- The part is the middle segment of a robot finger, between two hinges 35 mm apart. Datum: the first hinge's axis; x toward the tip, y the way the finger curls, z along the hinges.
- Both neighbours end in round eyes, 9 mm in radius, from z 2.2 to 9. They swing toward +y.
- Each hinge is a shoulder screw that bears at z 2, with an M3 thread 5 long below it.
- A flat link drives this segment. Its M2 screw enters from the face at z −9, at x −4.4, y −4.4, and the link pushes toward the tip with up to 190 N.
- A 2 mm rubber pad, 9 × 16, bonds to the +y side.
- The next finger is 27 mm away.
- Eighty are needed a year.

With both eyes on the same side, the simplest segment is a plain 18 mm bar with round ends, cut down to z 2 at each hinge. Every cut and hole then comes from two opposite faces, so two set-ups on the mill finish it.

The tongues are 11 mm thick, more than half the finger, because they hold the threads. The M3 holes run right through, which is easier to tap than a blind hole.

The link's screw sits 4.4 mm back and aside of the hinge, so its push curls the segment. At 190 N an M2 thread root sees about 110 MPa in shear. The push acts at the middle of the link's thickness, about 0.85 mm off the face, and adds about 480 MPa in bending where the screw's shoulder doesn't sit tight. Together that is about 510 MPa, which a hardened screw takes; tightened onto its shoulder, it sees far less.

The cuts clear the neighbours' eyes by 0.6 mm all round and open toward +y for their swing. Between them about 16 mm of full section remains behind the pad. 7075-T6 gives the small threads their strength.

CAD program (FreeCAD, mm):

```python
"""Middle phalanx."""

import math
import FreeCAD as App
import Part
from FreeCAD import Vector

PHALANX = (48, 35, 35)
FINGER_R = 9
LAP = 2
CRANK = 4.4  # each bar's pins lie this far back and aside of their joints
BAR_T = 1.5
PIVOT_PIN = (4, 4.7, 3, 5, 6.5, 2)  # shoulder screw: shoulder, its length, thread, its length, head, its height
BAR_PIN = (3, BAR_T + 0.2, 2, 3.5, 5, 1.2)


def lap_room(x, way):
    """Room for the next phalanx's round end at x, and for its swing toward +y; way points out of this phalanx."""
    r = FINGER_R + 0.6
    c = r * math.sqrt(0.5)
    start = Vector(x, -r, LAP)
    end = Vector(x - way * r, 0, LAP)
    arc = Part.Arc(start, Vector(x - way * c, -c, LAP), end).toShape()
    sides = Part.makePolygon([
        end,
        Vector(x - way * r, 2 * r, LAP),
        Vector(x + way * 3 * r, 2 * r, LAP),
        Vector(x + way * 3 * r, -2 * r, LAP),
        Vector(x, -2 * r, LAP),
        start,
    ])
    face = Part.Face(Part.Wire([arc] + sides.Edges))
    return face.extrude(Vector(0, 0, FINGER_R))


def make_middle_phalanx():
    r, length = FINGER_R, PHALANX[1]
    slot = Part.Wire([
        Part.LineSegment(Vector(0, -r, -r), Vector(length, -r, -r)).toShape(),
        Part.Arc(Vector(length, -r, -r), Vector(length + r, 0, -r), Vector(length, r, -r)).toShape(),
        Part.LineSegment(Vector(length, r, -r), Vector(0, r, -r)).toShape(),
        Part.Arc(Vector(0, r, -r), Vector(-r, 0, -r), Vector(0, -r, -r)).toShape(),
    ])
    phalanx = Part.Face(slot).extrude(Vector(0, 0, 2 * r))
    phalanx = phalanx.cut(lap_room(0, -1))
    phalanx = phalanx.cut(lap_room(length, 1))
    for x in (0, length):
        phalanx = phalanx.cut(Part.makeCylinder(PIVOT_PIN[2] / 2, r + LAP, Vector(x, 0, -r)))
    phalanx = phalanx.cut(Part.makeCylinder(BAR_PIN[2] / 2, r + LAP, Vector(-CRANK, -CRANK, -r)))
    return phalanx.removeSplitter()


result = make_middle_phalanx()
Part.show(result)
```
